A link pushes on the tail of a prosthetic thumb, but it runs in a plane behind it. This part bridges the distance.

Counted from the thumb's rear face:
- 0 to 2.7 mm: this part.
- 2.7 to 6.0 mm: the link, 3 mm thick, turning on a pin of 4.96 mm. The pin's shoulder rests on this part.
- The pin's 3.76 mm pilot passes through into the thumb. A screw draws all three together with 2,000 N.

The thumb's tail is aluminium with a radius of 3.3 mm, its edges broken by 0.15 mm, and nothing should stand out past it. The link's force acts 4.35 mm behind the thumb, 455 N in a full grip and 900 N if the hand is forced open, and tries to tip the joint. The link's side may rub on this part. Build rate: 400 hands a year, one in each.

The tipping moment decides the shape: 455 N × 4.35 mm = 1,980 N mm. A clamped ring stays closed all round up to the clamping force times its core radius. With a flat face that is 2,000 × 1.09 = 2,180 N mm, barely enough.

So the bore's edge toward the thumb is hollowed by 0.7 mm, and the ring stands on its rim. The core radius grows to 1.33 mm and the limit to 2,670 N mm. On the tail's free side the rim meets flat aluminium only from 2.6 to 3.15 mm off the axis, since the tail's edge is broken. Reckoned so all round, it presses with 2,000 N / 9.9 mm² = 202 MPa. In a full grip the tipping raises this on one side to 202 × (1 + 1,980 / 2,670) = 352 MPa, which 7075-T6 takes: it yields at about 500. When the hand is forced open, 900 N gives 3,920 N mm. One side then lifts briefly, and the pilot keeps the joint in line. The other side's edge bears some 2.7 times the mean pressure, about 550 MPa. That is over the yield, and a dent would cost clamping force. So the hollow, drawn at 0.7 mm, must shrink to 0.5 mm. The mean pressure is then 153 MPa and the edge bears some 2.9 times that, about 440 MPa, while the limit of 2,490 N mm still covers a full grip. That remains close to the yield, so the thumb's face is to be looked at after the first hand has been forced open.

The ring is turned from C45, 6.6 mm across to match the tail and 2.7 long, with a reamed 3.8 mm bore. Steel suits the link's rubbing side.

The model, in FreeCAD:

```python
"""Link spacer. Hollowed toward the thumb, so that it stands on its rim"""

import FreeCAD as App
import Part
from FreeCAD import Vector

SHORT = 0.05  # the ring's edges are broken by this much, all but the hollowed one
DIGIT_T, FINGER_Y, THUMB_Y = 3.5, -15.3, -14.3  # front faces
TAIL_R = 3.3
FRONT_SPACER_T = 7
LINK_GAP = 3.3
MIDDLE_Y = FINGER_Y + DIGIT_T + FRONT_SPACER_T
LINK_PIN_PILOT = (3.8, 1.5)
LINK_PIN_L = MIDDLE_Y - THUMB_Y - DIGIT_T
LINK_SPACER_D, LINK_SPACER_T = 2 * TAIL_R, LINK_PIN_L - LINK_GAP
LINK_SPACER_RELIEF = 0.7

bore_r, outer_r = LINK_PIN_PILOT[0] / 2, LINK_SPACER_D / 2

# (r, z), with the chamfers cut
LINK_SPACER_SECTION = [
    (bore_r, LINK_SPACER_RELIEF),
    (bore_r + LINK_SPACER_RELIEF, 0),
    (outer_r - SHORT, 0),
    (outer_r, SHORT),
    (outer_r, LINK_SPACER_T - SHORT),
    (outer_r - SHORT, LINK_SPACER_T),
    (bore_r + SHORT, LINK_SPACER_T),
    (bore_r, LINK_SPACER_T - SHORT),
]

points = [Vector(r, 0, z) for r, z in LINK_SPACER_SECTION]
section = Part.Face(Part.makePolygon(points + points[:1]))
spacer = section.revolve(Vector(0, 0, 0), Vector(0, 0, 1), 360)

result = spacer
Part.show(result)
```
